At the back of a microphone stand's boom a weight offsets part of the microphone's pull, and it should give at least 0.35 N m about the pivot when the boom tube's tail lies 271 mm behind it. It mounts on that tail, a 16 mm powder-coated steel tube, and is secured by a 3 × 12 mm spring pin entering from below through a hole 7 mm from the tube's end. To keep the packed stand short it may run no more than 60 mm beyond the tube, its front face stops a sliding cable clip whose ring is 19 mm across, and 50,000 are needed a year.

The space is short, so density decides. My shape holds about 23 cm³ of metal. In zinc that is some 150 g with its centre about 275 mm behind the pivot, or 0.4 N m. In aluminium the same body would give only 0.17 and miss the target.

The body is 98 mm long. It is 24 mm in diameter at the front and narrows to an oval 19 mm wide and 14.5 mm high at the tail, before the edge there is rounded. A bore of 16.3 mm takes the coated tube to a depth of 45 mm, which leaves 53 mm beyond its end. The front face is wide enough to stop the cable clip. The pin hole lies 38 mm from the front, in line with the tube's own hole, and goes through the lower wall only.

Zinc is die cast. A tapered core continues behind the bore, so there is no solid lump to shrink. The bore is then drilled to size and given a small lead-in. The tail slopes down on top, and two shallow flutes run along each flank.

The part in FreeCAD (millimetres):

```python
"""Counterweight. The origin is the centre of the front face; Z runs back to the tail, and X points up."""

from math import radians, tan

import FreeCAD as App
import Part
from FreeCAD import Vector

WEIGHT_D, WEIGHT_L, WEIGHT_TAPER, WEIGHT_DROP = 24, 98, 1, 7.5
WEIGHT_SEAT, WEIGHT_BORE = 45, 16.3  # slides over the coated tube
PIN_D = 3
PIN_AT = 7

ORIGIN = Vector(0, 0, 0)
Y_AXIS = Vector(0, 1, 0)
Z_AXIS = Vector(0, 0, 1)


def slope(angle):
    return tan(radians(angle))


def turned(points):
    """Revolves an outline of (radius, height) points about Z."""
    outline = [Vector(r, 0, z) for r, z in points]
    face = Part.Face(Part.makePolygon(outline + outline[:1]))
    return face.revolve(ORIGIN, Z_AXIS, 360)


def fillet_flat(shape, z, radius):
    """Fillets the edges of the flat face at height z."""
    edges = []
    for face in shape.Faces:
        if isinstance(face.Surface, Part.Plane) and abs(face.CenterOfMass.z - z) < 0.01:
            edges.extend(face.Edges)
    return shape.makeFillet(radius, edges)


def make_weight_casting():
    sections = []
    for step in range(11):  # the top of the tail slopes down
        along = step / 10
        r, drop = WEIGHT_D / 2 - WEIGHT_TAPER * along, WEIGHT_DROP * along ** 6
        center = Vector(-drop / 2, 0, along * WEIGHT_L)
        ellipse = Part.Ellipse(
            center + Vector(0, r - drop / 5 + 0.01, 0),
            center + Vector(-(r - drop / 2), 0, 0),
            center,
        )
        sections.append(Part.Wire(ellipse.toShape()))
    weight = Part.makeLoft(sections, True, False, False, 8)
    weight = fillet_flat(weight, WEIGHT_L, 3.5)
    weight = fillet_flat(weight, 0, 2)

    flute = (
        Part.makeCylinder(1.8, WEIGHT_L + 2)
        .rotated(ORIGIN, Y_AXIS, -0.9)
        .translated(Vector(WEIGHT_D / 2 + 1.3, 0, -1))
    )
    for turn in (80, 115, -80, -115):  # two flutes along each flank
        weight = weight.cut(flute.rotated(ORIGIN, Z_AXIS, turn))

    core = [
        Part.Wire(Part.makeCircle(core_r, Vector(drop, 0, z)))
        for z, core_r, drop in (
            (0, WEIGHT_BORE / 2 - 0.3, 0),
            (WEIGHT_SEAT, WEIGHT_BORE / 2 - 1.1, 0),
            (WEIGHT_L - 4, 4.3, -1.6),
        )
    ]
    weight = weight.cut(Part.makeLoft(core, True, True))
    return fillet_flat(weight, WEIGHT_L - 4, 1.5)


# blind bore with a chamfered mouth and the drill's point
bore = turned([
    (0, 0),
    (WEIGHT_BORE / 2 + 0.5, 0),
    (WEIGHT_BORE / 2, 0.5),
    (WEIGHT_BORE / 2, WEIGHT_SEAT),
    (0, WEIGHT_SEAT + WEIGHT_BORE / 2 / slope(59)),
])

# pinned from below
pin_hole = Part.makeCylinder(
    PIN_D / 2, WEIGHT_D, Vector(0, 0, WEIGHT_SEAT - PIN_AT), Vector(-1, 0, 0)
)

result = make_weight_casting().cut(bore).cut(pin_hole)
Part.show(result)
```
